The vertical ram of a gantry is a long frame that slides past a fixed carriage and carries the tool at its lower end. Datum: the middle of the frame's back.

- Two size 15 rails with dovetail feet 3 mm high, 68 mm between centres, seated 10 mm above the back. Runner blocks: 34 mm wide, tops at 34 mm.
- Ball screw axis 25 mm up. Its nut housing is 33 mm wide and reaches down to 8 mm.
- The carriage's ribs come out between ±27 and ±41 mm. Sealing strips 13.4 mm wide close these slots and must return inside the frame. A separate cover, held by the end blocks, closes the middle between the slots.
- At both ends a guide turns each strip back. It plugs into the frame with a tongue 15.8 × 2 mm, centred under the rail and 5.9 mm up.
- End blocks at both ends: M5 screws at ±46.5 mm, 7 mm up, and ±47 mm, 44 mm up; 4 mm pins at ±22 mm, 4.5 mm up.
- Two clamps hold the cable chain's strut to the back. Their toes reach 3.5 mm into the frame's sides, 4 to 8 mm up.
- On the +Y side, a grease gun must reach the carriage's nipple, 30 mm up, and a key the outer runner screws, 47 mm from the middle.
- Length 680 mm; section within 120 × 55 mm.
- Load: 125 N sideways at the tool, 550 mm below the last runner. The frame is lifted, so mass counts.
- 400 a year.

Rails, screw, strips and end screws all run lengthwise, so the frame is one extruded section in 6063-T6, 110 × 50 mm. At about 1,260 mm² it weighs 2.3 kg.

It is a trough with lips turned in over the runner blocks. The floor is thick under the rails and drops to 4 mm in the middle for the nut housing. Side walls are 2.5 mm. With 125 N at 550 mm the stress is about 6 MPa, and the tool moves 0.27 mm while accelerating (I ≈ 372,000 mm⁴). Stiffness decides here, not strength.

The strips return through flat channels under the rails. The rails have no screws: their grooves are milled straight after extruding, and then the lips are rolled into the dovetails.

Ends are milled square, tapped and reamed in a jig.

CAD program (build123d, mm):

```python
"""Z frame, drawn lying on its back. X runs from its upper end (0) to the tool's end, Y across from the middle, Z up from the back."""

from types import SimpleNamespace as Sizes
from build123d import *

PITCH = {3: 0.5, 4: 0.7, 5: 0.8, 6: 1, 8: 1.25}
GUIDE_15 = Sizes(wide=15, high=16, foot=3, block_wide=34, top=24, block_long=58, bolt=4, bolts=(13, 13), thread=6)
DOVETAIL = Sizes(undercut=1, land=1, lip=0.5, track=2, play=0.02)  # a rail's foot, and the rolled lips of its seat
Z = Sizes(name="Z", wide=110, high=50, long=680, at=357, guide=GUIDE_15, rail_y=34, rail_z=10, slot=14, trough=(19, 4),
          wall=2.5, eaves=39.5, ports=((46.5, 7), (47, 44)), pins=(22, 4.5), bolt=5, grip=20, bolt_long=30, fixed_long=25, pilot=40,
          fixed="3201", floating="608", locknut=(22, 4), journal=10, journal_long=38, screw=16, lead=10, nut=(28, 45), bead=6.5,
          carriage=128, blocks=34, deck=42.5, housing=(16.5, 8), wing=2.5, block_screws=(10, 8), retainer=(13, 12.5), way_plug=(5, 4),
          mount_bolts=(22, 13), mount_bolt=4, lube=297, buffer=Sizes(d=36, bore=23, long=12, seat=3),
          retainer_plate=Sizes(thick=3.42, rim=5.3, screws="Countersunk"))  # the ball nut's retainer, not used here
END_PIN, END_PIN_LONG = 4, 12  # ISO 2338, two between a frame and each end block
CLAMP_GROOVE = Sizes(low=4, high=8.5, deep=4)
SEAL = Sizes(thick=1, inset=3, play=0.6, shoe=8, radius=6, pocket=11, cheek=1.6, lap=9, wall=2.2, draft=1)  # travelling strips
TONGUE = Sizes(z=5.9, thick=2, long=8, groove=1, play=0.1)  # plugs a strip guide into the frame
EAST = (1, 0, 0)
WEST = (-1, 0, 0)
NORTH = (0, 1, 0)
UP = (0, 0, 1)
BOTH = (-1, 1)
CUT = Mode.SUBTRACT


def facing(at, out, along=None):
    """A place whose Z points along out, and whose X points along `along`."""
    return Plane(origin=at, x_dir=along, z_dir=out).location


def both_sides(half):
    """An outline from its right half."""
    return [*half, *((-u, v) for u, v in reversed(half) if u)]


def outline(points, mode=Mode.ADD):
    Polygon(*points, align=None, mode=mode)


def patch(u0, u1, v0, v1, radius=0, mode=Mode.ADD):
    with Locations(((u0 + u1) / 2, (v0 + v1) / 2)):
        if radius:
            RectangleRounded(abs(u1 - u0), abs(v1 - v0), radius, mode=mode)
        else:
            Rectangle(abs(u1 - u0), abs(v1 - v0), mode=mode)


def half_section(outside, inside=None):
    """The face to revolve about Z, from lists of (diameter, z) with z rising."""
    inside = inside or [(0, outside[0][1]), (0, outside[-1][1])]
    return Face(Wire.make_polygon([(d / 2, 0, z) for d, z in dict.fromkeys([*outside, *reversed(inside)])]))


def sink(spots, out, *steps):
    """Stepped holes into the face that looks along out; steps are (diameter, depth)."""
    cutter = Solid.revolve(half_section([(d, -depth) for d, depth in reversed(steps)]), 360, Axis.Z)
    with Locations(*(facing(at, out) for at in spots)):
        add(cutter, mode=CUT)


def drilled(spots, out, d, depth):
    sink(spots, out, (d, 0), (d, depth))


def tapped(spots, out, d, depth):
    """Blind threads, drilled three pitches deeper."""
    core, floor = round(d - PITCH[d], 1), depth + 3 * PITCH[d]
    sink(spots, out, (d, 0), (d, depth), (core, depth), (core, floor), (0, floor + 0.3 * core))


def reamed(spots, out, d, depth):
    """Holes that are reamed down to the drill's point."""
    sink(spots, out, (d + 0.6, 0), (d, 0.3), (d, depth), (d - 0.2, depth), (0, depth + 0.3 * (d - 0.2)))


def rail_foot(g):
    """The right half of a rail's dovetail foot."""
    return [(g.wide / 2, 0), (g.wide / 2, DOVETAIL.land), (g.wide / 2 - DOVETAIL.undercut, g.foot)]


def rail_seat(g, y, z, rolled):
    """A groove milled to the rail's width; two rollers then run along it and press its lips into the dovetail."""
    d = DOVETAIL
    with Locations((y, z)):
        if not rolled:
            return patch(-(g.wide + d.play) / 2, (g.wide + d.play) / 2, 0, g.foot, mode=CUT)
        outline(both_sides(rail_foot(g)), CUT)
        with GridLocations(g.wide + 2 * d.lip + d.track, 0, 2, 1):
            outline(both_sides([(0, g.foot - d.undercut * (g.foot - d.land) / d.track), (d.track / 2, g.foot)]), CUT)


def ports(m, x):
    return [(x, side * y, z) for y, z in m.ports for side in BOTH]


def end_pins(m, x):
    return [(x, side * m.pins[0], m.pins[1]) for side in BOTH]


def nipple_z(m):
    """Height of the grease gun's hole, midway between the tops of the rail and the runner block."""
    return m.rail_z + (m.guide.high + m.guide.top) / 2


def frame_section(m, rolled):
    half, floor, (trough, bottom) = m.wide / 2, m.rail_z + m.guide.foot, m.trough
    lip = m.rail_y + m.slot / 2
    with BuildSketch() as s:
        patch(-half, half, 0, m.high, 1)
        outline(both_sides([(trough - 3, bottom), (trough, bottom + 3), (trough, floor), (half - m.wall, floor),
                            (half - m.wall, m.eaves), (lip, m.eaves), (lip, m.high)]), CUT)
        for side in BOTH:
            rail_seat(m.guide, side * m.rail_y, m.rail_z, rolled)
            patch(side * (lip - m.slot), side * lip, SEAL.inset - 0.5, m.rail_z - 3, 0.4, CUT)  # the strip's way back
            with Locations((side * m.rail_y, TONGUE.z)):
                Rectangle(m.slot + 2 * TONGUE.groove, TONGUE.thick + 2 * TONGUE.play, mode=CUT)
            patch(side * (half - CLAMP_GROOVE.deep), side * half, CLAMP_GROOVE.low, CLAMP_GROOVE.high, mode=CUT)
    return s.sketch


rolled = True
m = Z
rolled = rolled

with BuildPart() as p:
    extrude(Plane.YZ * frame_section(m, rolled), m.long)
    for x, out in ((0, WEST), (m.long, EAST)):
        tapped(ports(m, x), out, m.bolt, 14)
        reamed(end_pins(m, x), out, END_PIN, END_PIN_LONG / 2)
    drilled([(m.lube, m.wide / 2, nipple_z(m))], NORTH, 9, m.wall)
    drilled([(m.at, m.rail_y + m.guide.bolts[1], m.high)], UP, 4.2, m.high - m.eaves)  # way for a key to the outer runner screws

result = p.part
```
